Status lights sit inside a pool cleaner, under a clear tower whose top is at z 164. This part covers the opening above them, so that the owner can read them from the pool's edge. Coordinates: x toward the tail from the cleaner's middle, z up from the pool floor.

The cap's opening lies on the centre line, runs from x 34.5 to 66.5 and is 18 mm wide. Its corners have a radius of 6.5 mm at the front and 2.5 mm at the rear. The cap is 2.5 mm thick and gently domed, with its top near z 170; behind about x 66 it slopes steeply down. You get the surface as a file. The tower reaches back to x 52.5 and must not be touched.

Water fills the space below, so the part needn't seal, but it must stay on in sun, chlorine and handling. Yearly need: 200,000.

The part must pass light and survive knocks, so it is injection moulded in PC. The grade must be UV-stabilised, since plain PC yellows and turns brittle in the sun. Since nothing has to seal, it is glued on.

The pane follows the cap's dome and stands 1.6 mm above it. It laps the opening by 1.5 mm at the front and sides. At the rear it runs on to x 74, down the steep facet, where 7.5 mm of lap gives the glue its widest land.

A hollow skirt with walls of about 1.3 mm drops into the opening with 0.15 mm of play on each side, so the pane places itself while the glue sets. It ends at z 164.3, 0.3 mm above the tower. Being hollow, it keeps the moulding thin all over, and the light crosses only 1.7 mm of it.

A round recess, 7 mm across and 0.4 mm deep, marks the outer face at x 41.

The model, in CadQuery:

```python
"""Light window."""

import math
import cadquery as cq

DRAFT, RIB_DRAFT = 1.0, 0.6
PLAY = 0.3  # between mouldings
RIB_COVE = 0.6
CAP_ROWS = [
    (-80, 160, 20, 160, 36, 158, 48, 152, 58, 141),
    (-60, 166, 26, 166, 47, 164, 59, 159, 69, 143),
    (-42, 169, 30, 168, 54, 166, 66, 160, 75, 140),
    (-20, 171, 32, 170, 55, 166, 69, 158, 78, 135),
    (0, 172, 32, 171, 55, 165, 73, 152, 79, 132),
    (17, 172, 30, 171, 51, 165, 67, 154, 75, 132),
    (42, 171, 24, 170, 43, 165, 56, 157, 65, 132),
    (64, 169, 20, 168, 37, 164, 48, 157, 58, 132),
    (68, 167, 19, 166, 37, 162, 48, 155, 57, 131),
    (86, 153, 16, 153, 35, 151, 46, 146, 55, 126),
]
CAP_EASE = (10, 8, 2, 6)
WINDOW_X, WINDOW_Y, WINDOW_R = (33, 68), 10.5, (8, 4)  # front and rear ends, half width, corner radii
WINDOW_H, WINDOW_LAP, WINDOW_TAIL = 1.6, 1.5, 6  # its tail runs on down the cap's rear facet
LENS_X, LENS_D, LENS_DEPTH = 41, 7, 0.4
TOWER_TOP = 164


def outline(z, inset=0.0, tail=0.0):
    """The window's rounded outline at z, moved inward by inset, its rear end moved back by tail."""
    x0, x1, y = WINDOW_X[0] + inset, WINDOW_X[1] + tail - inset, WINDOW_Y - inset
    r0, r1 = (r - inset for r in WINDOW_R)
    return (
        cq.Workplane("XY", origin=(0, 0, z))
        .moveTo(x0 + r0, -y)
        .lineTo(x1 - r1, -y)
        .tangentArcPoint((x1, -y + r1), relative=False)
        .lineTo(x1, y - r1)
        .tangentArcPoint((x1 - r1, y), relative=False)
        .lineTo(x0 + r0, y)
        .tangentArcPoint((x0, y - r0), relative=False)
        .lineTo(x0, -y + r0)
        .tangentArcPoint((x0 + r0, -y), relative=False)
        .close()
    )


def prism(z0, z1, draft, inset):
    """The outline at z0, carried to z1, where it is smaller by its draft."""
    shrink = abs(z1 - z0) * math.tan(math.radians(draft))
    ends = sorted([(z0, inset), (z1, inset + shrink)])
    return cq.Workplane(obj=cq.Solid.makeLoft([outline(*end).val() for end in ends], True))


def spline(guide):
    """The clamped, uniform cubic B-spline that has the guide as its control points."""
    last = len(guide) - 3
    points = [guide[0]]
    for m in range(1, last):
        p, q, r = guide[m : m + 3]
        back, ahead = min(m, 2), min(last - m, 2)
        points.append((p + (q - p) * (back / (back + 1)) + q + (r - q) * (1 / (ahead + 1))) * 0.5)
    points.append(guide[-1])
    tangents = [(guide[1] - guide[0]) * 3, (guide[-1] - guide[-2]) * 3]
    return cq.Edge.makeSpline(points, tangents=tangents, parameters=[float(m) for m in range(last + 1)], scale=False)


def station(rows, x):
    """The row at x, on curves through the given rows that never overshoot them."""
    k = min(max(sum(r[0] <= x for r in rows) - 1, 0), len(rows) - 2)
    rate = lambda i: [(b - a) / (rows[i + 1][0] - rows[i][0]) for a, b in zip(rows[i], rows[i + 1])]
    lean = lambda i: [2 * p * q / (p + q) if p * q > 0 else 0 for p, q in zip(rate(max(i - 1, 0)), rate(min(i, len(rows) - 2)))]
    h = rows[k + 1][0] - rows[k][0]
    t = (x - rows[k][0]) / h
    return [
        (1 + 2 * t) * (1 - t) ** 2 * a + t * (1 - t) ** 2 * h * p + t * t * (3 - 2 * t) * b + t * t * (t - 1) * h * q
        for a, b, p, q in zip(rows[k], rows[k + 1], lean(k), lean(k + 1))
    ]


def eased(corners, lengths):
    """A smooth curve along an open polygon, rounded over the given length at each inner corner."""
    points = [corners[0]]
    for before, p, after, length in zip(corners, corners[1:], corners[2:], lengths):
        a, b = before - p, after - p
        points += [p + a * (length / math.hypot(3 * length, a.Length)), p, p + b * (length / math.hypot(3 * length, b.Length))]
    return spline(points + corners[-1:])


def mound(rows, ease, step, blend, base):
    """The solid under the skin that the rows give."""

    def corners(x):
        row = [sum(column) / 5 for column in zip(*(station(rows, x + k * blend / 2) for k in range(-2, 3)))]
        half = [(row[k], row[k + 1]) for k in range(2, len(row), 2)]
        (y0, z0), (y1, z1) = half[-2:]
        run = 16 / math.hypot(y1 - y0, z1 - z0)
        half.append((y1 + (y1 - y0) * run, z1 + (z1 - z0) * run))
        return half[::-1] + [(0, row[1])] + [(-y, z) for y, z in half]

    wires, count = [], round((rows[-1][0] - rows[0][0]) / step)
    for k in range(count + 1):
        x = rows[0][0] + k * (rows[-1][0] - rows[0][0]) / count
        points = [cq.Vector(x, y, z) for y, z in corners(x)]
        feet = [cq.Vector(x, p.y, base) for p in (points[-1], points[0])]
        wires.append(
            cq.Wire.assembleEdges(
                [
                    eased(points, [*ease[::-1], 30, *ease]),
                    cq.Edge.makeLine(points[-1], feet[0]),
                    cq.Edge.makeLine(feet[0], feet[1]),
                    cq.Edge.makeLine(feet[1], points[0]),
                ]
            )
        )
    return cq.Workplane(obj=cq.Solid.makeLoft(wires))


# All that lies under the cap's skin
dome = mound(CAP_ROWS, CAP_EASE, 3, 1.5, 95)


def lifted(shape, z):
    return shape.translate((0, 0, z))


plate = outline(156, tail=WINDOW_TAIL).extrude(20).cut(lifted(dome, 0.05))

core = (
    prism(160, 176, DRAFT, WINDOW_LAP + 1.4)
    .intersect(lifted(dome, -0.1))
    .faces(">Z")
    .edges()
    .fillet(RIB_COVE)
)
rib = prism(176, TOWER_TOP + PLAY, RIB_DRAFT, WINDOW_LAP + PLAY / 2).cut(core)

lens = (
    cq.Workplane("XY", origin=(LENS_X, 0, 168))
    .circle(LENS_D / 2)
    .extrude(8)
    .cut(lifted(dome, WINDOW_H - LENS_DEPTH))
)

window = plate.union(rib).intersect(lifted(dome, WINDOW_H)).cut(lens)

result = window
```
